- Keeps the free end of a 16 mm ball screw centred inside a hollow press ram. With the ram home, that end stands about 160 mm out of its nut.
- Screw end: a 10 mm seat, 8 mm long, between the screw's 16 mm shoulder and a 16 mm clip.
- Ram: honed bore of 20 mm in hardened steel, closed ahead of the bush. The ram doesn't turn.
- Motion: the screw turns at up to 547 rpm while the ram slides at 45.6 mm/s, over 150 mm, up to a million times a year.
- Air must pass the bush as the closed space grows and shrinks. Grease from the ball nut gets here.
- Side load is only that of the screw's own weight and run-out.
- Temperature may rise by 25 °C. 300 a year.

Acetal suits a bush that turns and slides at once: at π x 20 x 547 / 60 = 573 mm/s it runs with little grease and spares the honed bore. It is turned with outside and bore in one chucking, so they are concentric.

- **Outside, 19.85 mm:** 0.15 mm of play in the ram. A 25 °C rise swells acetal by about 20 x 1.1e-4 x 25 = 0.055 mm, so it stays free.
- **Bore, 10.05 mm:** a running fit on the screw's end.
- **Length, 8 mm:** it fills the seat between shoulder and clip.
- **Three 2 mm air holes on a 15 mm circle:** grease can close the thin gap round the bush, and suction on 314 mm² could then reach 0.1 x 314 = 31 N. The holes reach 0.5 mm beyond shoulder and clip, so part of each stays open, and 1.4 mm of wall remains outside them.

CAD program (OpenSCAD, mm):

```openscad
// Tip bush.

$fn = 96;

RAM_BORE = 20;
TIP_D = 10;
TIP_BUSH_L = 8;
AIR_HOLE = 2;
EDGE = 0.4;
eps = 0.01;

// Half section of a plain ring, with every corner chamfered.
module section(outside, inside, length, edge = EDGE) {
    ro = outside / 2;
    ri = inside / 2;
    polygon([
        [ri + edge, 0], [ro - edge, 0],
        [ro, edge], [ro, length - edge],
        [ro - edge, length], [ri + edge, length],
        [ri, length - edge], [ri, edge]
    ]);
}

module bush() {
    difference() {
        rotate_extrude()
            section(RAM_BORE - 0.15, TIP_D + 0.05, TIP_BUSH_L);

        // air passes as the ram moves
        for (a = [90, 210, 330])
            rotate([0, 0, a])
                translate([(RAM_BORE + TIP_D) / 4, 0, -eps])
                    cylinder(d = AIR_HOLE, h = TIP_BUSH_L + 2 * eps);
    }
}

// The axis lies along y, from the front face at y = 0 to the rear.
rotate([90, 0, 0])
    translate([0, 0, -TIP_BUSH_L])
        bush();
```
